The robot's front and rear covers, both 4 mm ABS, meet at the sides in one upright plane. Their long edges are floppy and need a part inside that stiffens them and pulls them into line each time the rear cover is pressed on.

In that plane the outer skin's half width, by height above the floor, is: 281 at 271, 276 at 340, 269 at 420, 259 at 540, 246 at 700, 238 at 850, 230 at 1000, 216 at 1098, 199 at 1146, 176 at 1186, 150 at 1216, 100 at 1247, 52 at 1264. Decks inside leave 30 mm, measured inward from the skin. A deck edge also fills the lowest 8 mm.

The covers close with bought ball catches for a 10 mm hole in a 6 mm panel, with 14 mm collars. The collars are 1.5 mm thick and meet at the seam, so each part lies 1.5 to 7.5 mm behind it. Away from the seam the walls close in, by 1° of draft and a little by their curve. Each cover needs one such part per side: 1,200 a year. Indoor use.

A flat flange standing square to the wall stiffens the edge most for its weight, and it can be cut from sheet without tooling. I use 6 mm ABS: it suits the catches and bonds well to covers of the same plastic.

The outer edge follows the inside of the wall with 0.4 mm left for adhesive at the seam. 7.5 mm behind the seam the draft has taken 0.13 mm of that and the rear cover's curve up to 0.07 mm, which leaves about 0.2 mm there. With only 0.2 mm at the seam, the flange's far edge would touch the wall. The inner edge lies 26 mm under the skin, inside the 30 mm allowed, which makes the flange 21.6 mm wide. It starts just above the lower deck's edge and runs up the side and over the shoulder into the crown, so the curved part is held too.

Four 10 mm holes lie within 0.2 mm of its middle line, at heights of about 315, 650 and 980 mm and one in the crown. Between a hole and the flange's edges, 5.6 mm of plastic remains toward the wall and 6 mm on the inner side. The piece is flat and has no handed features, so one outline, turned over as needed, serves all four places.

CAD program (CadQuery, mm):

```python
"""Seam rib. A flange, bonded along each edge of both shells. Ball studs in the rear pair find grommets in the front pair, and draw the edges into line. Drawn flat: x is the distance from the robot's middle, y the height above the floor."""

import math
import cadquery as cq

WALL = 4
DRAFT = math.tan(math.radians(1))
BODY = (
    (230, 281, 277, 0.47, 275, 0.47),
    (271, 281, 275, 0.50, 275, 0.48),
    (340, 276, 266, 0.70, 274, 0.48),
    (420, 269, 266, 0.78, 273, 0.47),
    (540, 259, 276, 0.77, 271, 0.44),
    (700, 246, 329, 0.71, 269, 0.38),
    (850, 238, 393, 0.79, 266, 0.32),
    (1000, 230, 386, 0.76, 260, 0.27),
    (1098, 216, 345, 0.70, 243, 0.24),
    (1146, 199, 310, 0.62, 222, 0.22),
    (1186, 176, 268, 0.54, 194, 0.21),
    (1216, 150, 220, 0.46, 163, 0.20),
    (1247, 100, 142, 0.36, 107, 0.20),
    (1264, 52, 72, 0.28, 55, 0.20),
    (1270, 8, 11, 0.24, 8, 0.20),
)
RIB_T = 6
RIB_W = 22
RIB_PLAY = 0.4  # for adhesive, at the seam; draft and curve leave half of it at the flange's far face
RIB_RUN = (55, 1120)
CATCHES = (85, 420, 750, 1060)
CATCH_HOLE = 10


def batten(rows):
    """The length along the side to each row, and how a batten laid through the rows bends there."""
    run = [0]
    for a, b in zip(rows, rows[1:]):
        run.append(run[-1] + math.dist(a[:2], b[:2]))
    bend = [[0] * len(rows[0]) for _ in rows]
    for k in list(range(1, len(rows) - 1)) * 30:
        g, h = run[k] - run[k - 1], run[k + 1] - run[k]
        bend[k] = [
            (6 * ((c - b) / h - (b - a) / g) - g * p - h * q) / (2 * (g + h))
            for a, b, c, p, q in zip(*rows[k - 1:k + 2], bend[k - 1], bend[k + 1])
        ]
    return run, bend


run, bend = batten(BODY)


def skin_point(along, turn):
    """A point of the rear half's outer skin, which leans away from the seam by the draft."""
    k = min(max(sum(r <= along for r in run) - 1, 0), len(BODY) - 2)
    h = run[k + 1] - run[k]
    t = (along - run[k]) / h
    z, wide, *sides = (
        (1 - t) * a + t * b - h * h * t * (1 - t) * ((2 - t) * p + (1 + t) * q) / 6
        for a, b, p, q in zip(*BODY[k:k + 2], *bend[k:k + 2])
    )
    deep, full = sides[2:]
    turn = math.radians(turn)
    r = math.sqrt(2 / (1 + math.sqrt(1 - full * math.sin(2 * turn) ** 2)))
    y = deep * r * math.sin(turn)
    return cq.Vector((wide - DRAFT * y) * r * math.cos(turn), y, z)


def under_skin(along, depth):
    """A point of the seam at a depth under the skin, drawn flat."""
    p = skin_point(along, 0)
    out = (skin_point(along, 0.001) - p).cross(skin_point(along + 0.01, 0) - p)
    p = p - out.normalized() * depth
    return p.x, p.z


def catch_places():
    return [under_skin(s, WALL + RIB_W / 2) for s in CATCHES]


first, last = RIB_RUN
stations = [first + (last - first) * k / 60 for k in range(61)]
outer, inner = [[under_skin(s, depth) for s in stations] for depth in (WALL + RIB_PLAY, WALL + RIB_W)]

result = (
    cq.Workplane("XY")
    .spline(outer)
    .lineTo(*inner[-1])
    .spline(inner[-2::-1], includeCurrent=True)
    .close()
    .extrude(RIB_T / 2, both=True)
    .faces(">Z")
    .workplane(origin=(0, 0, 0))
    .pushPoints(catch_places())
    .hole(CATCH_HOLE)
)
```
